Wet leaves need a hard jet, so the tube of a leaf blower gets a removable end that speeds 0.17 m³/s up to at least 50 m/s. The tube is 88.6 mm across outside at its end and widens to 91.1 mm by 66 mm back. Two round studs, 7.1 mm across at the root, 7 mm at the top and opposite each other, stand 36 mm back from the end and measure 97.9 mm over their tops. The user fits and removes the part by hand, and it must not work loose. It may reach 200 mm beyond the tube and takes 50 N sideways near its tip. It lies about outdoors; we make 60,000 a year, with side slides in the moulds but no collapsing cores.

The flow sets the outlet: 0.17 m³/s at 50 m/s allows 66 mm at most, and I take 62.4 mm, which gives about 55 m/s. The bore narrows smoothly to it over 106 mm beyond the tube.

The studs suggest a bayonet. Each enters a straight leg and turns 19° into a hook. The hook is a window right through the wall, so a side slide forms it. Two 3 mm bumps leave a throat 0.55 mm narrower than the stud. One stands on a 1.2 mm bridge that gives way, so the stud clicks in and stays.

Inside, a shoulder stops the tube's end with 0.6 mm of play, of which the stud needs 0.3 mm to pass the fixed bump. The socket overlaps the tube by 66 mm, so 50 N at the tip becomes about 130 N at the tube's end. PP, injection moulded with a 2 mm wall, is tough enough for knocks and springy enough for the bridge. It must be an impact copolymer stabilised against UV, as plain PP turns brittle in sun and frost.

The part in CadQuery (millimetres):

```python
"""Nozzle. z runs along the axis toward the outlet; the tube's end lies at z = 458, its studs at z = 422."""

import math
import cadquery as cq

DRAFT = 0.6
REACH = 80  # from the axis, well past the outside of the part
FLANK = cq.Plane(origin=(0, 0, 0), xDir=(0, 0, 1), normal=(-1, 0, 0))  # the parting, through the nozzle's axis


def bar(x0, x1, y0, y1):
    return [(x0, y0), (x1, y0), (x1, y1), (x0, y1)]


TUBE_WALL, STUD_D, STUD_H = 2, 7, 3.7
BUMP_D, BUMP_AT, BRIDGE_T, BRIDGE = 3, (4.75, 2.3), 1.2, (-5, 12)  # the throat between two bumps is 0.55 narrower than the stud
TUBE_BORE = [(52.9, 25), (52.15, 103), (48.5, 124), (42.3, 458)]
NOZZLE_BORE = [(45.8, 392), (44.5, 462), (41.5, 484), (33.2, 530), (31.2, 564)]
NOZZLE_STUD = 422
NOZZLE_TWIST = 19
END_PLAY = 0.6  # at the shoulder: a stud needs 0.3 to pass its solid bump; the shoulder takes a push on the nozzle once the bridges have given


def prism(outline, depth, start, taper, corner):
    """An outline on the parting, drawn sideways with draft; corner rounds the outline."""
    sketch = cq.Sketch().polygon(outline + outline[:1]).vertices().fillet(corner)
    return cq.Workplane(FLANK).workplane(offset=start).placeSketch(sketch).extrude(depth - start, taper=taper)


def turned(outline):
    """A profile of (radius, z) revolved about z."""
    return cq.Workplane("XZ").polyline(outline).close().revolve(360, (0, 0, 0), (0, 1, 0))


def radius_at(profile, z):
    (r0, z0), (r1, z1) = next(pair for pair in zip(profile, profile[1:]) if z <= pair[1][1])
    return r0 + (r1 - r0) * (z - z0) / (z1 - z0)


def both_sides(solid):
    return solid.union(solid.rotate((0, 0, 0), (0, 0, 1), 180))


def pipe(bore, grow=0, past=0):
    """The solid inside a tube's wall, grown by grow and run on past both ends."""
    (r0, z0), (r1, z1) = bore[0], bore[-1]
    points = [(r + grow, z) for r, z in bore]
    if past:
        points = [(r0 + grow + 0.1, z0 - past), *points, (r1 + grow - 0.1, z1 + past)]
    points = [(0, z0 - past), *points, (0, z1 + past), (0, z0 - past)]
    bends = cq.selectors.BoxSelector((1, z0 + 1, -1), (r0 + grow + 10, z1 - 1, 1))
    half = cq.Sketch().polygon(points).vertices(bends).fillet(40)
    return cq.Workplane("YZ").placeSketch(half).revolve(360, (0, 0, 0), (0, 1, 0))


def entries(bore, stud, twist):
    """The straight legs of the two bayonet channels."""
    r, z = radius_at(bore, stud), bore[0][1]
    inner, outer, start = r - 3, r + STUD_H + 0.8, z - 9
    leg = (
        cq.Workplane("XY", origin=((inner + outer) / 2, 0, start))
        .rect(outer - inner, 9)
        .extrude(stud + STUD_D / 2 + 0.3 - start, taper=DRAFT)
    )
    return both_sides(leg.rotate((0, 0, 0), (0, 0, 1), 180 - twist))


def socket(bore, stud, twist):
    """A tube with a beaded mouth and two raised, hooked channels; two bumps, one on a springy bridge, keep each stud in its hook."""
    (mouth, z), r, half = bore[0], radius_at(bore, stud), STUD_D / 2 + 0.2
    rise = r * math.sin(math.radians(twist))
    hook = [(z + 1, rise - 7.5), (stud - 7, rise - 7.5), (stud - 7, -7), (stud + 8, -7), (stud + 8, rise + 8), (z + 1, rise + 8)]
    channel = prism(hook, r + 8, start=r - 8, taper=2, corner=3.4).intersect(turned(bar(0, r + STUD_H + 2.2, z, stud + 9)))
    slot = prism(bar(stud - half, stud + half, -half, rise - 1), r + 8, start=r - 5, taper=-1, corner=half - 0.3)  # open, so that a side core forms it
    bumps = (
        cq.Workplane(FLANK)
        .workplane(offset=r - 6)
        .pushPoints([(stud + side * BUMP_AT[0], BUMP_AT[1]) for side in (-1, 1)])
        .circle(BUMP_D / 2)
        .extrude(REACH - (r - 6))
    )
    low, high = stud + half + BRIDGE_T + 0.2, stud + half + BRIDGE_T + 1.3
    width, length = high - low, BRIDGE[1] - BRIDGE[0]
    spread = 2 * 13 * math.tan(math.radians(DRAFT))
    relief = (
        cq.Workplane(FLANK)
        .workplane(offset=r - 5)
        .center((low + high) / 2, sum(BRIDGE) / 2)
        .rect(width, length)
        .workplane(offset=13)
        .rect(width + spread, length + spread)
        .loft(ruled=True)
    )
    return (
        pipe(bore, TUBE_WALL)
        .union(turned([(0, z), (mouth + 3, z), (mouth + 3.8, z + 1), (mouth + 3.8, z + 3), (mouth + 2.8, z + 4.2), (0, z + 9)]))
        .union(both_sides(channel))
        .cut(pipe(bore, past=9))
        .cut(entries(bore, stud, twist))
        .cut(both_sides(slot.cut(bumps)))
        .cut(both_sides(relief))
    )


r, end = TUBE_BORE[-1]
shoulder = turned([(r + a, end + b) for a, b in ((0.9, END_PLAY), (3.2, END_PLAY), (2.9, 5), (1.5, 17), (0.6, 17))])  # the shoulder for the tube's end
nozzle = socket(NOZZLE_BORE, NOZZLE_STUD, NOZZLE_TWIST).union(shoulder)

result = nozzle
```
